- Turns with the shaft of a hoist motor and is gripped to hold the load: 30 Nm, from a spring force of 960 N on two faces.
- Datum: the fixed friction face. With new linings and the brake shut, the pressing plate stands 8.8 mm from it.
- Linings: rings of 100 / 76 mm, 2 mm thick, bonded on both sides; friction 0.36.
- Hub: involute spline, module 1.5, 24 teeth, 39 mm over the tips, reaching past both friction faces. The disc must slide on it as the brake opens by 0.5 mm and as the linings wear.
- Three adjusting sleeves stand round it at radius 62, with collars of 13 mm. A 10 mm spanner must reach them in the assembled brake.
- Speed 1,700 rpm, dry, under a cap.
- Annual quantity 3,000.

This is a flat carrier for two linings with a toothed hole, so it is laser-cut from 6 mm mild steel plate, broached and ground parallel to 4.8 mm. Together with the linings that makes the 8.8 mm. Plate of 5 mm may be rolled over 0.2 mm thin, which would leave nothing to grind. Parallel faces matter, as the brake opens by only 0.5 mm for both sides together.

The diameter is 100 mm, equal to the linings' outside. The linings' mean radius of 44 mm gives 960 N × 2 × 0.36 × 44 mm = 30 Nm. A larger disc would hold more, but this one leaves 5.5 mm to the sleeves' collars, which the spanner needs.

The bore is splined directly in the plate, without a boss. The teeth carry 30 Nm / 18 mm = 1.7 kN. Spread over 24 flanks, each 4.8 mm wide and about 2.2 mm high, that is about 7 MPa, low enough for soft steel that also has to slide.

The part in CadQuery (millimetres):

```python
"""Brake disc, about z. The fixed friction face lies at z = -208, and the disc and the pressing plate on its -z side."""

from math import acos, cos, degrees, pi, radians, sin, tan
import cadquery as cq

BACKLASH = 0.08
BRAKE_SPLINE = (1.5, 24)
SPLINE_PLAY, SPLINE_BACKLASH = 0.04, 0.1  # over the tips, and further on the flanks, so that the disc slides on its hub
SHIELD_FACE = -208
DISC_T = 8.8
LINING_T = 2
DISC_D = 100
BRAKE_HUB = (-225, -207)


def polar(r, angle):
    return r * cos(radians(angle)), r * sin(radians(angle))


def toothed(plane, flank, root, teeth):
    """A toothed section; the flank is (radius, half the tooth's angle) from foot to tip."""
    foot, tip, step = flank[0][1], flank[-1][0], 360 / teeth
    section = plane.moveTo(*polar(root, -foot))
    for middle in (step * k for k in range(teeth)):
        rise, fall = ([polar(r, middle + side * a) for r, a in flank] for side in (-1, 1))
        section = (
            section.lineTo(*rise[0])
            .spline(rise[1:], includeCurrent=True)
            .threePointArc(polar(tip, middle), fall[-1])
            .spline(fall[-2::-1], includeCurrent=True)
            .lineTo(*polar(root, middle + foot))
            .threePointArc(polar(root, middle + step / 2), polar(root, middle + step - foot))
        )
    return section.close()


def involute(plane, module, teeth, shift=0, backlash=BACKLASH):
    """The section of a 20 degree gear, with a tooth on +x."""
    pressure = radians(20)
    pitch = module * teeth / 2
    base, tip, root = pitch * cos(pressure), pitch + module * (1 + shift), pitch - module * (1.25 - shift)
    half = (pi / 2 + 2 * shift * tan(pressure)) / teeth - backlash / 2 / pitch + tan(pressure) - pressure
    start = max(base, root)
    radii = [start + (tip - start) * (k / 5) ** 1.5 for k in range(6)]
    flank = [(r, degrees(half - tan(acos(base / r)) + acos(base / r))) for r in radii]
    return toothed(plane, flank, root, teeth)


def minor_d(module, teeth):
    """The bore of a splined hub, which clears the fillets at the shaft's roots."""
    return round(2 * module * (teeth - 1)) / 2


def splined_bore(plane, module, teeth, shift=0):
    return involute(plane, module, teeth, shift + SPLINE_PLAY / module, backlash=BACKLASH - SPLINE_BACKLASH)


disc = (
    cq.Workplane("XY", origin=(0, 0, SHIELD_FACE - DISC_T + LINING_T))
    .circle(DISC_D / 2)
    .circle(minor_d(*BRAKE_SPLINE) / 2)
    .extrude(DISC_T - 2 * LINING_T)
)
spline = splined_bore(cq.Workplane("XY", origin=(0, 0, BRAKE_HUB[0])), *BRAKE_SPLINE).extrude(BRAKE_HUB[1] - BRAKE_HUB[0])

result = disc.cut(spline)
```
